This is the fixed body of an outrunner motor that drives a 1.4 m propeller on a spraying drone, at 20,000 a year. Heights are from the arm's axis. Below, it stands in a pocket 72 × 44 mm, tapering 1° downward from 68 to 36 mm, where M6 screws enter from both sides at ±24 mm along the arm, 52 up. Above, it carries a stator of 96 mm bore from 80 to 107 mm, and two 6002 bearings (15 × 32 × 9 mm) standing at 72 and 99 mm. The spinning magnet ring, 146 mm across, comes down to 72.5 mm, and the rotor's hub to 113 mm. Three phase leads rise 58 mm inboard, 14 mm apart. The propeller lifts the shaft with 540 N, and the stator reacts 24 N m; heat has to leave through this part in dusty, wet air.

Foot, plate, stator seat and bearing spigot belong in one A380 die casting: heat then crosses no joint between seat and plate, and bearings and stator are turned true to each other.

The plate is 3 mm thick and 144 mm across, and ends 1.5 mm under the magnet ring. The stator is bonded on a seat turned 0.02 mm a side under its bore. Six ribs tie seat and spigot together, and four 14 mm holes let air in.

Both bearings go in from below, into one 31.98 mm bore. Thrust pulls the shaft up, so the bore ends in a solid lip above the upper bearing's outer ring; the circlip below only retains.

The foot is cored from below, with walls of 3.5 mm at the plate thinning to about 2.4 mm. Bosses inside give the M6 screws about 8.4 mm of thread. Casting leaves stock on the bore, the stator's seat and the plate's rim, and those faces are turned.

The part in build123d (millimetres):

```python
"""Motor base. Foot, plate, stator seat and bearing spigot in one casting."""

import math
from build123d import *

DRAFT = 1
FOOT, FOOT_Z, MOTOR_BOLT_X, MOTOR_BOLT_Z = (72, 44), 36, 24, 52
PHASE_X = -58
PHASE_Y = (-14, 0, 14)
MOTOR_D = 146
MOTOR_LOW = 68
STATOR_BORE = 96
STATOR_Z = 80
STATOR_H = 27
BEARING_Z, BEARING = (72, 99), (15, 32, 9)  # 6002
BEARING_BORE = 31.98
X, Y, Z = Vector(1, 0, 0), Vector(0, 1, 0), Vector(0, 0, 1)
SIDE = Plane((0, 0, 0), x_dir=X, z_dir=-Y)  # sketch in x and z
TAP_DRILL = {3: 2.5, 4: 3.3, 5: 4.2, 6: 5, 8: 6.8}


def tan(degrees):
    return math.tan(math.radians(degrees))


def polar(r, degrees):
    return r * math.cos(math.radians(degrees)), r * math.sin(math.radians(degrees))


def cut(shapes):
    add(shapes, mode=Mode.SUBTRACT)


def outline(corners, z=0, inset=0):
    """A closed wire through corners (x, y) or (x, y, radius), moved inward by inset."""
    if sum(a[0] * b[1] - a[1] * b[0] for a, b in zip(corners, [*corners[1:], corners[0]])) < 0:
        corners = corners[::-1]
    points, runs = [Vector(c[0], c[1], z) for c in corners], []
    for k, corner in enumerate(corners):
        into, out = (points[k] - points[k - 1]).normalized(), (points[(k + 1) % len(points)] - points[k]).normalized()
        at = points[k] + Z.cross(into + out) * (inset / (1 + into.dot(out)))
        if len(corner) == 2 or not corner[2]:
            runs.append([at])
            continue
        r = max(corner[2] - math.copysign(1, into.cross(out).Z) * inset, 0.4)
        half = math.acos(into.dot(out)) / 2
        runs.append([at - into * r * math.tan(half), at + (out - into).normalized() * r * (1 / math.cos(half) - 1), at + out * r * math.tan(half)])
    edges = []
    for run, following in zip(runs, [*runs[1:], runs[0]]):
        if len(run) == 3:
            edges.append(Edge.make_three_point_arc(*run))
        if (run[-1] - following[0]).length > 1e-6:
            edges.append(Edge.make_line(run[-1], following[0]))
    return Wire(edges)


def oblong(w, h, r=0, at=(0, 0)):
    return [(at[0] + i * w / 2, at[1] + j * h / 2, r) for i, j in ((-1, -1), (1, -1), (1, 1), (-1, 1))]


def tiers(corners, levels, on=Plane.XY):
    """An outline lofted straight through levels (z, inset): drafted walls and chamfers."""
    return on.location * Solid.make_loft([outline(corners, *level) for level in levels], ruled=True)


def prism(corners, z0, z1, draft=0, inset=0, on=Plane.XY):
    """An outline extruded from z0 to z1, narrowing by the draft."""
    if not draft:
        return on.location * Solid.extrude(Face(outline(corners, z0, inset)), (0, 0, z1 - z0))
    return tiers(corners, [(z0, inset), (z1, inset + abs(z1 - z0) * tan(draft))], on)


def turned(profile, on=Plane.XY, at=(0, 0)):
    """A profile of (r, z) corners revolved about z."""
    return on.location * Pos(*at) * Solid.revolve(SIDE.location * Face(outline(profile)), 360, Axis.Z)


def peg(at, d, z0, z1, draft=0, on=Plane.XY):
    """A round boss or hole of diameter d at z0, narrowing to z1 by the draft."""
    return turned([(0, z0), (d / 2, z0), (d / 2 - abs(z1 - z0) * tan(draft), z1), (0, z1)], on, at)


def facing(at, way):
    """A place whose z points along way."""
    return Plane(at, z_dir=way).location


def point(place, x=0, y=0, z=0):
    return (place * Pos(x, y, z)).position


def heading(place, way):
    return point(place, *way) - place.position


def hole(place, d, depth, **more):
    """A drilled hole that enters at place and runs along its -z; ream, tap and tap_depth as the shop names them."""
    return dict(at=place.position, along=heading(place, -Z), d=d, depth=depth, **more)


def tapped(place, size, thread, depth=None, **more):
    return hole(place, TAP_DRILL[size], depth or thread + 0.75 * size, tap=size, tap_depth=thread, **more)


def drill(holes, machined=True):
    """Cuts the holes; in the raw casting, only the tapered pilots of those that are cored."""
    tools = []
    for h in holes:
        on, r, depth = Plane(h["at"], z_dir=h["along"]), h.get("ream", h["d"]) / 2, h["depth"]
        if machined:
            mouth = [(h["tap"] / 2, -0.3), (h["tap"] / 2, h["tap_depth"]), (r, h["tap_depth"])] if "tap" in h else [(r, -0.3)]
            tools.append(turned([(0, -0.3), *mouth, (r, depth), (0, depth + 0.6 * r)], on))
        elif "cored" in h:
            tools.append(peg((0, 0), h["d"] - 0.4, 0, h["cored"], DRAFT, on))
    if tools:
        cut(tools)


def motor_foot(inset=0):
    return prism(oblong(*FOOT, 6), MOTOR_LOW + bool(inset), FOOT_Z - bool(inset), -DRAFT if inset else DRAFT, inset)


SPIGOT_TOP, PLATE_D = BEARING_Z[1] + BEARING[2], MOTOR_D - 2
CLIP_GROOVE = (33.7, 1.5)  # DIN 472, 32 bore; 0.2 wider than the standard's


def motor_base_holes():
    return [tapped(facing((x, side * FOOT[1] / 2, MOTOR_BOLT_Z), Y * side), 6, 13) for x in (-MOTOR_BOLT_X, MOTOR_BOLT_X) for side in (1, -1)]


machined = True

seat, bore, plate = STATOR_BORE / 2 - 0.02, BEARING_BORE / 2, MOTOR_LOW + 3
top, rim = STATOR_Z + STATOR_H, PLATE_D / 2 + 0.4 * (not machined)
outside = [(seat, STATOR_Z), (seat, top - 0.5), (seat - 0.5, top)] if machined else [(seat + 0.8, STATOR_Z), (seat + 0.3, top)]
low = BEARING_Z[0] - CLIP_GROOVE[1]
inside = [(bore, SPIGOT_TOP), (bore, BEARING_Z[0]), (CLIP_GROOVE[0] / 2, BEARING_Z[0]), (CLIP_GROOVE[0] / 2, low), (bore, low), (bore, MOTOR_LOW)] if machined else [(bore - 0.9, SPIGOT_TOP), (bore - 0.3, MOTOR_LOW)]
with BuildPart() as base:
    add(turned([(rim, MOTOR_LOW), (rim - 0.1 * (not machined), plate), (seat + 2.4, plate, 1), (seat + 2, STATOR_Z), *outside, (seat - 2.6, top), (seat - 3.4, plate, 1.5),
                (bore + 4.4, plate, 1.5), (bore + 3.6, SPIGOT_TOP + 3), (13.8, SPIGOT_TOP + 3), (14, SPIGOT_TOP), *inside]))
    add(motor_foot() - motor_foot(3.5))
    add([prism(oblong(12, 7, 2, (x, side * (FOOT[1] / 2 - 5.5))), MOTOR_LOW + 1, MOTOR_BOLT_Z - 7, DRAFT) for x in (-MOTOR_BOLT_X, MOTOR_BOLT_X) for side in (1, -1)])
    add([Rot(0, 0, a) * prism(oblong(28, 3, 0, (32.5, 0)), plate - 1, top - 12, 1.2) for a in range(30, 360, 60)])
    cut([peg(polar(35, a), 14, MOTOR_LOW - 1, plate + 1, -3) for a in (60, 120, 240, 300)] + [peg((PHASE_X, y), 6, MOTOR_LOW - 1, plate + 1, -3) for y in PHASE_Y])
    drill(motor_base_holes(), machined)

result = base.part
```
